Left upright of a service robot's hidden frame; 1,500 yearly, indoors. Datum: floor centre; x left, y back, z up, mm. Screws M4 unless stated.

- Chassis top z=83: holes x=96, y=−45/5/42. Neck plate underside z=520: x=96, y=±42.
- Spine flange against your inner face, x=110: y=35, z=130/290/460.
- Arm axis y=−20, z=446: bearing spigot Ø25, four M3 on Ø32, on the diagonals. Motor 48 below: boss Ø12, three M3 on Ø31, one straight down. Sensor 48 above: bush Ø9. M6 stops: y=11.6, z=446±9.5.
- Chest bosses end at y=−110, x=128: 3.5 mm screws z=255/365, Ø4.8 pin z=440. Back seats: y=110, x=128, z=280/450.
- Side panel seats: x=112, z=394, y=−57/17. Its lip, x=152.4, needs backing at z=255/340/425, front and back.
- Below z=190 stay within radius 133.

Loads: neck 100 N down, 6 N m fore-and-aft; arm 3 N m.

One sheet can join chassis, neck, arm drive and shells, so I cut and bend it from 2 mm steel. A press die would not pay at 1,500 a year. Stress is low: the feet's screws lie 15 mm off the sheet, and 100 × 15 / 37 mm³ = 41 MPa beside the lower window. What matters is keeping arm shaft, motor and sensor square and at 48 mm centres.

The legs are 110 mm wide, so their corners stay at radius 125. The middle widens to carry two wings, bent outward to x = 140, for chest and back. Three fingers on each wing reach x = 152.1, just behind the panel's lip. Feet at top and bottom turn inward over their screws.

All bends have an inside radius of 2 mm, one thickness, so the S355 must be the cold-forming grade. Bearing and motor seats are reamed after cutting. Where a screw's far side is out of reach, 5.4 mm holes take press-in nuts. Three windows have 8 mm corners. Zinc plating protects the cut edges.

The model, in CadQuery:

```python
"""Left side plate."""

import math
import cadquery as cq

SWING_RANGE = (-90, 180)
OVERRUN = 2  # from the end of a range to its buffer
WAIST_TOP = 190
CHASSIS_Z = 80
PLATE = 3
SIDE_X = 160
PANEL_LIP_X = SIDE_X - 7.6
FRAME_X = 110
SHEET = 2
LEG_Y = 55
WING_Y = 110
WING_Z = (235, 465)
WING_X = 140
NECK_PLATE_Z, SHOULDER_Y, SHOULDER_Z = 520, -20, 446
FOOT_SCREWS = [(96, y) for y in (-45, 5, 42)]
TOP_SCREWS = [(96, y) for y in (-42, 42)]
SHELL_X, CHEST_SCREWS, BACK_SCREWS, CHEST_PIN, CHEST_PIN_Z = 128, (255, 365), (280, 450), 5, 440
FINGER_W, FINGER_Z = 20, (255, 340, 425)  # the wings reach out behind the side panel's rim
SPINE_SCREW_Y = 35
SPINE_SCREWS = (130, 290, 460)
PANEL_SCREWS = [(SHOULDER_Y + y, SHOULDER_Z - 52) for y in (-37, 37)]
SIDE_WINDOWS = [(100, 120, -40, 300), (50, 107, -13, 162), (35, 205, 72, 348)]
WINDOW_R = 8
MODULE = 1
GEAR_TEETH = 72
PINION_TEETH = 24
CENTRES = MODULE * (GEAR_TEETH + PINION_TEETH) / 2
MOTOR_BOSS = 12
MOTOR_PCD = 31
POT_BUSH = (9, 8)
STOP_R = 33
BUFFER = (13, 6.5)
LUG_HALF = 15
STOP_SIDE = OVERRUN + LUG_HALF + math.degrees(math.asin(BUFFER[0] / 2 / STOP_R))
POD_PILOT = 25
POD_PCD = 32
CHASSIS_TOP = CHASSIS_Z + PLATE
X, Y, Z = cq.Vector(1, 0, 0), cq.Vector(0, 1, 0), cq.Vector(0, 0, 1)


def polar(r, angle):
    return r * math.cos(math.radians(angle)), r * math.sin(math.radians(angle))


def circle_of(pcd, count, first=0):
    return [polar(pcd / 2, first + k * 360 / count) for k in range(count)]


def upright(y):
    """Workplane with x and z as its axes; it extrudes toward -y."""
    return cq.Workplane("XZ", origin=(0, y, 0))


def holes(d, spots, plane):
    """Tools for holes at the spots of a workplane, through a sheet that lies on it."""
    return plane.workplane(offset=-4).pushPoints(spots).circle(d / 2).extrude(8)


def flange(start, width, out, up, height, t):
    """A bend of inside radius t and its leg. start: middle of the bend's beginning, on the sheet's inner face; height: from that face."""
    k = math.sqrt(0.5)
    return (
        cq.Workplane(cq.Plane(origin=start, xDir=out, normal=out.cross(up)))
        .workplane(offset=-width / 2)
        .moveTo(0, 0)
        .threePointArc((t * k, t - t * k), (t, t))
        .lineTo(t, height)
        .lineTo(2 * t, height)
        .lineTo(2 * t, t)
        .threePointArc((2 * t * k, t - 2 * t * k), (0, -t))
        .close()
        .extrude(width)
    )


CLINCH_HOLE = 5.4
STOP_HOLE = 6.4
POT_SEAT = POT_BUSH[0] + 0.1
MOTOR_HOLES = circle_of(MOTOR_PCD, 3, 30)
POD_HOLES = circle_of(POD_PCD, 4, 45)
POD_STOPS = [polar(STOP_R, s * (180 - (SWING_RANGE[1] - SWING_RANGE[0]) / 2 - STOP_SIDE)) for s in (-1, 1)]

t = SHEET
low, high, wing = CHASSIS_TOP + 2 * t, NECK_PLATE_Z - 2 * t, WING_Y - 2 * t
waist, neck = WAIST_TOP + 6, high - 12
half = [(LEG_Y, low), (LEG_Y, waist), (wing, WING_Z[0]), (wing, WING_Z[1]), (LEG_Y, neck), (LEG_Y, high)]
frame = cq.Workplane("YZ", origin=(FRAME_X, 0, 0))
shoulder = cq.Workplane("YZ", origin=(FRAME_X, SHOULDER_Y, SHOULDER_Z))

plate = (
    cq.Workplane("YZ", origin=(FRAME_X, 0, 0))
    .polyline(half + [(-y, z) for y, z in half[::-1]])
    .close()
    .extrude(t)
)
for corner_z, r in ((waist, 8), (neck, 6)):
    plate = plate.edges("|X").filter(lambda e: abs(e.Center().z - corner_z) < 0.01).fillet(r)

for z, out in ((low, -Z), (high, Z)):
    plate = plate.union(flange((FRAME_X, 0, z), 2 * LEG_Y, out, -X, 24, t))
for s in (-1, 1):
    plate = plate.union(
        flange((FRAME_X + t, s * wing, sum(WING_Z) / 2), WING_Z[1] - WING_Z[0], Y * s, X, WING_X - FRAME_X - t, t)
    )
    fingers = (
        upright(s * WING_Y)
        .pushPoints([(WING_X, z) for z in FINGER_Z])
        .rect(2 * (PANEL_LIP_X - 0.3 - WING_X), FINGER_W)
        .extrude(s * t)
        .edges("|Y")
        .fillet(3)
    )
    plate = plate.union(fingers)

for w, h, y, z in SIDE_WINDOWS:
    window = frame.workplane(offset=-4).pushPoints([(y, z)]).rect(w, h).extrude(8).edges("|X").fillet(WINDOW_R)
    plate = plate.cut(window)

for d, spots, plane in (
    (POD_PILOT, [(0, 0)], shoulder),
    (3.4, POD_HOLES, shoulder),
    (STOP_HOLE, POD_STOPS, shoulder),
    # Seats of the gear stage's motor, below the axis, and of its potentiometer, above
    (MOTOR_BOSS, [(0, -CENTRES)], shoulder),
    (POT_SEAT, [(0, CENTRES)], shoulder),
    (3.4, [(x, y - CENTRES) for x, y in MOTOR_HOLES], shoulder),
    (4.5, [(SPINE_SCREW_Y, z) for z in SPINE_SCREWS], frame),
    (CLINCH_HOLE, PANEL_SCREWS, frame),
    (CLINCH_HOLE, FOOT_SCREWS, cq.Workplane("XY", origin=(0, 0, CHASSIS_TOP))),
    (CLINCH_HOLE, TOP_SCREWS, cq.Workplane("XY", origin=(0, 0, NECK_PLATE_Z))),
    (4.5, [(SHELL_X, z) for z in CHEST_SCREWS], upright(-WING_Y)),
    (CHEST_PIN, [(SHELL_X, CHEST_PIN_Z)], upright(-WING_Y)),
    (CLINCH_HOLE, [(SHELL_X, z) for z in BACK_SCREWS], upright(WING_Y)),
):
    plate = plate.cut(holes(d, spots, plane))

result = plate
```
